Around the door opening of an incubator, the stainless liner must not touch the steel front frame, or heat runs between them. This strip bridges the gap on one upright side. Sizes in mm, outward from the liner's inner face and back from the cabinet's front face.
- Liner: 0.8 sheet, its front edge 10 back, 1,130 high.
- Frame: 1 thick, front at 0, its edge 20 outward.
- The door's gasket lies from 30 outward; the door's inner face is 10 in front.
- Shelves slide past 12.5 inside the liner's face.
- Foam is poured later, starting 10 back.
- At top and bottom it meets strips of the same section at right angles.
- Chamber air at 4 to 60 °C, often damp. It goes in from the front, without screws.
- 800 a year.

PVC conducts little heat, and one constant section suits extrusion, mitred at 45 degrees at both ends.

The visible face is 2 mm thick and reaches 25 outward. It covers the frame's edge by 5 and stays 5 short of the gasket. Behind it a sloping leg springs through the opening and hooks 0.6 behind the frame, so the strip snaps in from the front.

On the liner side, a groove 2 wide and 10 deep takes the 0.8 sheet with 0.6 of elastic silicone on each face. PVC grows more than steel when the chamber warms; a tight groove would make the strip buckle, and the silicone lets it slide.

The inner wall stands only 2 into the chamber, so the shelves pass with 10.5 to spare. The walls are 1.4 to 2 thick, which keeps them cooling evenly from the die.

The part in FreeCAD (millimetres):

```python
"""Breaker side, laid down: x runs along the upright strip, y outward from the liner's inner face, z back from the cabinet's front face."""

import FreeCAD as App
import Part
from FreeCAD import Vector

LINER_T = 0.8
ROOM_H = 1130
LINER_Y = 10
SEALANT, GROOVE_BACK = 0.6, 3  # beds of elastic sealant let the strip grow with heat
BREAKER = [(-2, -2), (25, -2), (25, 0), (0, 0), (0, 8.4), (16.6, 8.4), (19.1, 1.1), (20.6, 1.1), (17.8, LINER_Y),
           (GROOVE_BACK, LINER_Y), (GROOVE_BACK, 20), (LINER_T + SEALANT, 20), (LINER_T + SEALANT, LINER_Y),
           (-SEALANT, LINER_Y), (-SEALANT, 20), (-2, 20)]


def prism(points, direction):
    return Part.Face(Part.makePolygon(points + points[:1])).extrude(direction)


def mitred(length, outline):
    half, reach = length / 2, 40
    bar = prism([Vector(-half - reach, y, z) for y, z in outline], Vector(2 * (half + reach), 0, 0))
    # 45 degree mitres: the bar is `length` long at y = 0 and widens with y
    mitres = prism(
        [
            Vector(-half + reach, -reach, -reach),
            Vector(half - reach, -reach, -reach),
            Vector(half + reach, reach, -reach),
            Vector(-half - reach, reach, -reach),
        ],
        Vector(0, 0, 2 * reach),
    )
    return bar.common(mitres)


result = mitred(ROOM_H, BREAKER)
Part.show(result)
```
